- Sits at the rear end of a drive tray's left rail, where two light pipes face two LEDs. It keeps the pipe ends in line, stops one light reaching the other pipe, and is the first thing to meet the bay on that side.
- Datum, mm: x from the tray face's left edge, y back from the face, z from mid-height.
- Rail: steel from x −0.7 to 0.1, ending at y 172.8 except for a tongue, z 0.2–5.2, that runs on to y 174. It can be pierced. Its ledge reaches x 1.7 and tops out at z 6.8.
- Pipes: 1.5 wide (x 0.2–1.7), 2.3 high, centred at z 4.55 and 1.05, ending at y 175. LEDs at y 176.
- Drive's side from x 1.8.
- Pushed into the bay by hand, sometimes off line. 500,000 a year.

The part has to block light and take knocks, so it is a small moulding in black PC-ABS. A 1 mm rib runs between the pipes from y 166.5 to 175.2, just past their ends, with 0.1 mm of play to each pipe.

Behind the rail the guide widens into a nose as thick as the rail's whole section, x −0.7 to 1.7, with 1 mm walls above and below the pipes. Three of its rear edges are chamfered 0.5 mm to lead into the bay.

A knock on the nose should not reach the fastening. The nose is notched round the steel tongue and butts on its end, so the rail takes a straight push. Two 1.4 mm pegs on the rib, 4 mm apart, are then enough to hold it. They are heat-staked into countersinks and lie flush with the rail's outer face. The side toward the drive stays open, so the pipes can be laid in and the mould needs no slide.

An off-line push does reach the fastening. The bay's edge then bears on the outer chamfer and shoves the nose toward the drive, which only the rib and the pegs resist. The chamfer lies 3.15 mm behind the rear peg, and the rib is 1 mm high and 1.6 mm deep, so at 55 MPa, about where PC-ABS yields, it bends for good at some 7 N sideways. A hand can push harder than that: try the first mouldings off line in a bay before the part is released.

The model, in FreeCAD:

```python
"""Pipe guide."""

import FreeCAD as App
import Part
from FreeCAD import Vector

T = 0.8
CLOSE_STAKE = (0.1, 1)
LEFT = 0.1
RAIL_END = 174
LEDGE_X = 1.7
LEDGE_END = 172.8
PIPE_W = 1.5
PIPE_H = 2.3
PIPE_X = LEFT + 0.1
HEALTH_Z, ACTIVITY_Z = (4.55, 4.8), (1.05, -4.8)            # the pipes' mid-heights here, and at the tray's face (not used)
GUIDE_Y, GUIDE_Z = (166.5, 175.2), (HEALTH_Z[0] + ACTIVITY_Z[0]) / 2
GUIDE_RIB, GUIDE_STAKES = 1, [(y, GUIDE_Z, CLOSE_STAKE) for y in (167.8, 171.8)]
PIPE_STAKE_D = 1.4


def span(x, width, y0, y1, z0, z1):
    """A block between limits in y and z, going right from x."""
    return Part.makeBox(width, y1 - y0, z1 - z0, Vector(x, y0, z0))


def stake(point, play, flare, d, grip=T):
    """Plastic peg going left through the sheet; heat-staked, it fills its countersink."""
    hole, head = d + play, d + flare
    sink = (head - hole) / 2
    left = Vector(-1, 0, 0)
    peg = Part.makeCylinder(d / 2, grip - sink, point, left)
    return peg.fuse(
        Part.makeCone(hole / 2, head / 2, sink, point + left * (grip - sink), left)
    )


room = HEALTH_Z[0] + PIPE_H / 2 + 0.1 - GUIDE_Z
half = room + GUIDE_RIB
width = LEDGE_X - LEFT + T

# the nose butts on the rail's end, and leads into the bay
guide = span(LEFT - T, width, LEDGE_END, GUIDE_Y[1], GUIDE_Z - half, GUIDE_Z + half)
guide = guide.cut(span(LEFT - T, width, LEDGE_END, RAIL_END, GUIDE_Z - room, GUIDE_Z + room))
nose_edges = [
    e for e in guide.Edges
    if e.CenterOfMass.y > GUIDE_Y[1] - 0.01 and e.CenterOfMass.x < LEDGE_X - 0.01
]
guide = guide.makeChamfer(0.5, nose_edges)

# room for the pipes' ends
guide = guide.cut(span(PIPE_X, PIPE_W, *GUIDE_Y, GUIDE_Z - room, GUIDE_Z + room))

# rib between the lights
guide = guide.fuse(
    span(LEFT, LEDGE_X - LEFT, *GUIDE_Y, GUIDE_Z - GUIDE_RIB / 2, GUIDE_Z + GUIDE_RIB / 2)
)
for y, z, (play, flare) in GUIDE_STAKES:
    guide = guide.fuse(stake(Vector(LEFT, y, z), play, flare, PIPE_STAKE_D))

result = guide.removeSplitter()
Part.show(result)
```
